The left wall of a heated anaerobic chamber has an opening through which its furniture is fitted. This part shuts it, and comes off again for service. In mm, y runs back from the trolley's front and z up from its top.
- The wall is 10 mm acrylic. Its opening runs from y 285 to 570 and z 65 to 525.
- A sponge gasket lies between: a frame from y 260 to 650 and z 45 to 555, 20 mm wide, to be squeezed evenly from 3 to 2 mm.
- The wall has sixteen M5 threads: y 270 and 640 at z 105, 235, 365 and 495; y 305, 405, 505 and 605 at z 55 and 545.
- Pillars and bolt heads leave room from y 259 to 676 and above z 24. A cover lies 83 mm off the wall.
- Chamber pressure: 10 mbar below to 2 mbar above the room's.
- 37 °C inside, 20 °C outside.
- 100 a year.

A flat plate is enough here, as the pressure is low and the gasket does the sealing. I make it 390 x 510 mm, the gasket's outline, so it presses on the whole frame and stays 1 mm clear of the nearest pillars.

It is routed from 10 mm acrylic. The wall is acrylic too, so both grow alike when the chamber warms up and the screws aren't pushed sideways. At 10 mbar below ambient, a strip between the two rows of screws sees 0.75 x 0.001 x 370² / 10² = 1 MPa, which is very little for acrylic.

Sixteen 5.5 mm holes match the wall's threads. They stand 10 mm in from the edge, over the middle of the gasket's frame, and at most 130 mm apart, so the squeeze stays even. Rubber-faced washers under the heads seal the holes themselves. The corners have a 6 mm radius.

The model, in FreeCAD:

```python
"""Blanking plate, drawn lying flat: x is the brief's y, y is its z, and z is the plate's thickness."""

import FreeCAD as App
import Part
from FreeCAD import Vector

T = 10
MODULE_YS = (270, 640)
MODULE_ZS = (105, 235, 365, 495)
BLANKING_YS, BLANKING_ZS = (305, 405, 505, 605), (55, 545)
THICK = 20
FRAME_Y = 240
BOX_Y = FRAME_Y + THICK
WELL = (BOX_Y, 650, 45, 555)  # outline of the gasket and of this plate
CLEARANCE = {3: 3.4, 4: 4.5, 5: 5.5, 6: 6.6, 12: 12.5, 20: 20.5}


def grid(xs, ys):
    return [(x, y) for x in xs for y in ys]


MODULE_BOLTS = grid(MODULE_YS, MODULE_ZS)
BLANKING_BOLTS = MODULE_BOLTS + grid(BLANKING_YS, BLANKING_ZS)
x0, x1, y0, y1 = WELL
t = T
holes = BLANKING_BOLTS
d = CLEARANCE[5]
r = 6

plate = Part.makeBox(x1 - x0, y1 - y0, t, Vector(x0, y0, 0))
plate = plate.makeFillet(r, [e for e in plate.Edges if e.BoundBox.ZLength > t / 2])

result = plate.cut([Part.makeCylinder(d / 2, t, Vector(x, y, 0)) for x, y in holes])
Part.show(result)
```
